- Output shaft of an impact driver: it receives the hammer's blows and holds the screwdriver bit.
- Datum: the rear face of its bush; forward is plus.
- Bush: 14 mm bore, 0 to +10. Behind it lies a 15 x 21 x 1 mm thrust washer; ahead, a 14 x 1.5 O-ring to +12.
- Hammer: front face at -7, with two opposed 40° lugs, 12.5 to 19 mm in radius, reaching -2.5.
- Spindle: 5.95 mm pilot from -6.4 to +0.6, with a 12.95 mm shoulder behind that takes 200 N of push.
- Bit: 6.35 mm hexagon; ball groove 9.5 mm from its end, held by two 3.5 mm balls at +19.
- Sleeve: rear end at +14.5; its bore narrows from 14.5 to 12.1 mm on a cone at 30° to the axis, which should seat here. It slides 4.4 mm forward.
- Sleeve spring: held by a 12.1 x 15.4 x 0.6 mm washer and a 1 mm snap ring, DIN 7993 A12, centred at +30.
- 90 N m peak, twice a turn. 50,000 a year.

At 90 N m each wing takes about 2,900 N, at 15.5 mm radius. The anvil is 42CrMo4, forged so that the wings need little cutting, then turned, broached, hardened and ground.

The wings are 5 mm thick and 37 mm across, with 3 mm fillets into a 19 mm hub. Bending just outside the fillets is about 170 MPa. The journal is 13.97 mm; with the 6 mm pilot bore inside it, torsion reaches 174 MPa.

The socket is 6.4 mm across flats. A 6.5 mm drilling runs 2 mm below its floor and takes the broach's chips. Each ball hole narrows to 3.2 mm, so a 3.5 mm ball cannot fall in when the bit is out.

Ahead of the sleeve's cone the shaft drops to 11.9 mm. If the full torque reached that section, shear would be about 300 MPa before the local rise at the ball holes. This is the part's weakest place and needs an endurance test.

CAD program (FreeCAD, mm):

```python
"""Anvil. Its rear face is at z = 0, 6.2 mm behind the bush's rear face, and z points forward.
The stations named _X run along the tool, with the bush's rear face at 127.5."""

import math
import FreeCAD as App
import Part
from FreeCAD import Vector

ANVIL_X, WING_R, WING_T, WING_ANGLE, HUB_R = 121.3, 18.5, 5, 40, 9.5
JOURNAL_D, CHUCK_D, NOSE_X, PILOT = 13.97, 11.9, 159, (6, 8)
SOCKET_AF, SOCKET_DRILL, SOCKET_X, LOCK_X = 6.4, 6.5, 137, 146.5  # socket to ISO 1173 F 6.3: balls 9.5 from its floor
BALL_SEAT = (3.2, 3.6, 3.55)
SNAP_X = NOSE_X - 1.5
SNAP_GROOVE = (11, 0.6)
SLEEVE_X = 142
RELIEF_R, RAMP = 7.25, math.radians(30)  # the sleeve's cone presses the balls home, and seats on a like cone of the anvil
SHOULDER_X, CONE_X = (SLEEVE_X + (RELIEF_R - r) / math.tan(RAMP) for r in (JOURNAL_D / 2, CHUCK_D / 2))

Z = Vector(0, 0, 1)


def polar(r, degrees, z=0):
    return Vector(r * math.cos(math.radians(degrees)), r * math.sin(math.radians(degrees)), z)


def turned(profile):
    """A profile (radius, z) revolved about Z."""
    points = [Vector(r, 0, z) for r, z in profile]
    return Part.Face(Part.makePolygon(points + points[:1])).revolve(Vector(), Z, 360)


def wings():
    """The hub with two opposite wings, on +X and -X."""
    a = WING_ANGLE / 2
    outline = []
    for t in (0, 180):
        outline += [
            Part.Arc(polar(WING_R, t - a), polar(WING_R, t), polar(WING_R, t + a)),
            Part.LineSegment(polar(WING_R, t + a), polar(HUB_R, t + a)),
            Part.Arc(polar(HUB_R, t + a), polar(HUB_R, t + 90), polar(HUB_R, t + 180 - a)),
            Part.LineSegment(polar(HUB_R, t + 180 - a), polar(WING_R, t + 180 - a)),
        ]
    plate = Part.Face(Part.Wire([curve.toShape() for curve in outline])).extrude(Z * WING_T)
    corners = []
    for edge in plate.Edges:
        c = edge.CenterOfMass
        if abs(c.z - WING_T / 2) < 1e-3 and math.hypot(c.x, c.y) < HUB_R + 0.1:
            corners.append(edge)
    return plate.makeFillet(3, corners)


length, shoulder, cone, floor, lock = (x - ANVIL_X for x in (NOSE_X, SHOULDER_X, CONE_X, SOCKET_X, LOCK_X))
(d, depth), (through, seat, rim) = PILOT, BALL_SEAT

root, stem = (JOURNAL_D / 2, WING_T), [(JOURNAL_D / 2, shoulder), (CHUCK_D / 2, cone), (CHUCK_D / 2, length)]
anvil = wings().fuse(turned([(0, 0), (JOURNAL_D / 2, 0), *stem, (0, length)])).removeSplitter()
circles = [e for e in anvil.Edges if isinstance(e.Curve, Part.Circle)]
inner_corners = [
    e
    for e in circles
    if any(abs(e.Curve.Radius - r) < 1e-3 and abs(e.Curve.Center.z - z) < 1e-3 for r, z in (root, stem[1]))
]
anvil = anvil.makeFillet(0.5, inner_corners)
anvil = anvil.makeChamfer(0.3, [e for e in anvil.Edges if e.CenterOfMass.z > length - 1e-3])

groove_center = Vector(SNAP_GROOVE[0] / 2 + SNAP_GROOVE[1], 0, SNAP_X - ANVIL_X)
groove_circle = Part.Circle(groove_center, Vector(0, 1, 0), SNAP_GROOVE[1])
snap_groove = Part.Face(Part.Wire(groove_circle.toShape())).revolve(Vector(), Z, 360)
pilot = turned([(0, 0), (d / 2, 0), (d / 2, depth), (0, depth + 0.18 * d)])
drill = turned([(0, floor - 3.2), (SOCKET_DRILL / 2, floor - 2), (SOCKET_DRILL / 2, length), (0, length)])
hexagon = [polar(SOCKET_AF / 2 / math.cos(math.pi / 6), angle, floor) for angle in range(30, 390, 60)]
socket = Part.Face(Part.makePolygon(hexagon + hexagon[:1])).extrude(Z * length)
anvil = anvil.cut(snap_groove).cut(pilot).cut(drill).cut(socket)

ball_seat = turned([(0, 0), (through / 2, 0), (through / 2, rim - 0.12), (seat / 2, rim), (seat / 2, 8), (0, 8)])
for side in (1, -1):  # ball seats
    anvil = anvil.cut(ball_seat.rotated(Vector(), Vector(0, 1, 0), side * 90).translated(Vector(0, 0, lock)))

result = anvil
Part.show(result)
```
